For the remote of a flying toy: the key for take-off and landing, pressed by the thumb.

- Datum: top of the circuit board, on the key's axis.
- Below: a switch with a 2.4 mm button, top at 3.8 mm, 0.25 mm of travel, 3.2 N.
- Guide: an 8 mm round hole in the upper shell, its underside at 12.5 mm.
- Around it: four other keys from radius 5.6 mm outward. The lowest one's inner edge is about 17 mm high; a thumb on that key must not press this one.
- Those keys have lips that reach in to radius 3.7 mm, with their tops at 10.3 mm. They can catch this key when the shell is turned face up, before the board is under it.
- It goes in from inside the shell and must not come out through the face.
- 100,000 a year.

The key only has to slide 0.25 mm and rest on its switch, so it is a loose round button in ABS with no spring of its own.

It is 7.6 mm across in the 8 mm hole. A flange of radius 4.7 mm, 1 mm thick, sits 0.4 mm under the guide and stops the key from coming out. The flange's underside is at 11.1 mm. That is 0.8 mm above the lips, so the full travel stays free, yet the lips overlap it by 1 mm and catch it in assembly.

The top is domed by 0.6 mm. The middle, at 17.4 mm, is easy to find, while the edge drops to 16.8 mm, just below the neighbouring key, and a thumb there passes over it.

A 2.4 mm post runs down to the switch inside an outer wall of about 1.1 mm. The hollow between them keeps the face from sinking round the post, but not above it: there a root 2.7 mm thick meets a face of about 1.4 mm, and the middle of the dome is likely to show a sink mark. Before the mould is cut, the round post should become a cross of two ribs, 0.8 mm thick at the root and still 2.4 mm across at the switch. All of it draws straight from a mould parted under the flange.

CAD program (CadQuery, mm):

```python
"""Centre key. Domed, so that a thumb on one of the four keys around it passes over its edge.

Heights count from the underside of the remote: the top of the circuit board, the brief's datum, is at z = 27.
"""

import math

import cadquery as cq

CENTRE_KEY_D = 7.6
CENTRE_KEY_TOP, CENTRE_KEY_DOME = 44.4, 0.6
HUB_UNDER = 39.5
KEY_FREE = 0.4
KEY_FLANGE = HUB_UNDER - KEY_FREE - 1
TACT_H = 3.8
RC_BOARD_T, RC_BOARD_Z = 1.6, 25.4
RC_BOARD_TOP = RC_BOARD_Z + RC_BOARD_T

r, flange, edge = CENTRE_KEY_D / 2, KEY_FLANGE, CENTRE_KEY_TOP - CENTRE_KEY_DOME
roof, foot = edge - 0.9, RC_BOARD_TOP + TACT_H

# The dome is a sphere centred on the key's axis
dome_r = ((r - 0.1) ** 2 + CENTRE_KEY_DOME ** 2) / (2 * CENTRE_KEY_DOME)
half = math.asin((r - 0.1) / dome_r) / 2
dome_mid = (dome_r * math.sin(half), CENTRE_KEY_TOP - dome_r * (1 - math.cos(half)))

key = (
    cq.Workplane("XZ")
    .polyline([(0, CENTRE_KEY_TOP), (0, foot), (1.2, foot), (1.35, roof), (r - 1.2, roof), (r - 1.1, flange), (r + 0.9, flange),
               (r + 0.9, flange + 1), (r, flange + 1), (r - 0.1, edge)])
    .threePointArc(dome_mid, (0, CENTRE_KEY_TOP))
    .close()
    .revolve(360, (0, 0), (0, 1))
    .edges(cq.selectors.NearestToPointSelector((0, 0, edge)))
    .fillet(0.4)
)

result = key
```
